Drops of water or 70% ethanol that run past the keys of an electronic pipette must be stopped above its circuit board, without stiffening the keys. In mm from the board's top face and the point midway between the rocker's two switches, there are four switches at (0, ±6.5) and (±14, 7.3), each 5.2 square and 1.2 high with a stem reaching 1.5 and moving 0.3, pressed by pushers 2.8 across; two screw bosses 4.6 across at (±11, −1); and the rocker's 2 mm axle, centred 3.2 high, which needs support from below. A shell wall 0.9 thick surrounds the keys, its rim 1.95 high, its outer corners at (±5.5, −12), (±7.9, −10), (±11.5, −1.4), (±20, 3.9), (±21.9, 7.7) and (±23.4, 13.2). The board's edge runs through (±7, −12), (±14.5, −4), (±19, 4) and (±21.5, 10), then straight on in +y; production is 20,000 a year.

Sealing and free key travel ask for opposite things: a thick edge that can be squeezed, and thin skin at the switches. A moulding in soft liquid silicone gives both in one piece.

The mat is 1.7 mm thick and lies on a 0.5 mm FR4 sheet, so its top face is 2.2 mm above the board. The wall's rim, at 1.95 mm, presses 0.25 mm into it all round, and the rocker's axle rests on its top face. The sheet is there because on both sides, from y = 4.5 up, the rim stands wholly outside the board's edge, by up to 0.7 mm: with only the board beneath, it would just bend the mat down and drops could get past. The board's designer is asked to add the sheet. Its edge runs 0.15 mm inside the mat's, bulges included, and so 0.5 mm inside the wall's outer line, which backs the inner 0.4 mm of the rim. It has 8.2 mm holes at the pockets and 4.8 mm holes at the bosses, which keep it in place. Over each switch a pocket 8.2 mm across and 1.2 mm deep, together with the sheet's hole, clears the switch's 7.4 mm diagonal and leaves a 0.5 mm skin, 0.2 mm above the stem. The skin flexes with the key's 0.3 mm stroke.

Every place where something passes through is a tight hole: 2.6 mm round the 2.8 mm pushers, and 4.4 mm round the 4.6 mm bosses. The bosses cross the line of the wall, so the mat's outline bulges there to keep a 1.1 mm ring round each.

The part in build123d (millimetres):

```python
"""Key mat. z = 0 is the board's top face; the point midway between the rocker's two switches is at (0, -1)."""

from build123d import *

PLAY = 0.2
BOSS_D = 4.6
PUSHER_D = 3
KEY_AT = (14, 6.3)
ROCKER_V = -1
ROCKER_ARM = 6.5
BOARD_SCREWS = [(-11, -2), (11, -2), (-11, 52.5), (11, 52.5)]
SWITCHES = [(-KEY_AT[0], KEY_AT[1]), KEY_AT, (0, ROCKER_V + ROCKER_ARM), (0, ROCKER_V - ROCKER_ARM)]
KEY_WELL = [(5.5, -13), (7.9, -11), (11.5, -2.4), (20, 2.9), (21.9, 6.7), (23.4, 12.2)]  # a wall round the keys, sealed by the mat
SHEET_T = 0.5  # FR4 under the mat, backs its edge where the wall stands outside the board
MAT_T = 1.7
MAT_SKIN = 0.5
BASE = (Align.CENTER, Align.CENTER, Align.MIN)


def both_sides(half):
    """A symmetric outline from its right half."""
    return [*half, *[(-x, *rest) for x, *rest in reversed(half) if x]]


def inset_outline(half, inset):
    with BuildSketch() as outline:
        Polygon(*both_sides(half), align=None)
        if inset:
            offset(amount=-inset, kind=Kind.INTERSECTION)
    return outline.sketch


# Lies between the sheet and the keys' well and hugs pushers and bosses, so that a spill stays out of the head
with BuildPart() as mat:
    with BuildSketch():
        add(inset_outline(KEY_WELL, 0.35))
        with Locations(*BOARD_SCREWS[:2]):
            Circle(BOSS_D / 2 + 1)
            Circle(BOSS_D / 2 - 0.1, mode=Mode.SUBTRACT)
        with Locations(*SWITCHES):
            Circle(PUSHER_D / 2 - PLAY, mode=Mode.SUBTRACT)
    extrude(amount=MAT_T)
    with Locations(*SWITCHES):
        Cylinder(4.1, MAT_T - MAT_SKIN, align=BASE, mode=Mode.SUBTRACT)

result = Pos(0, 0, SHEET_T) * mat.part
```
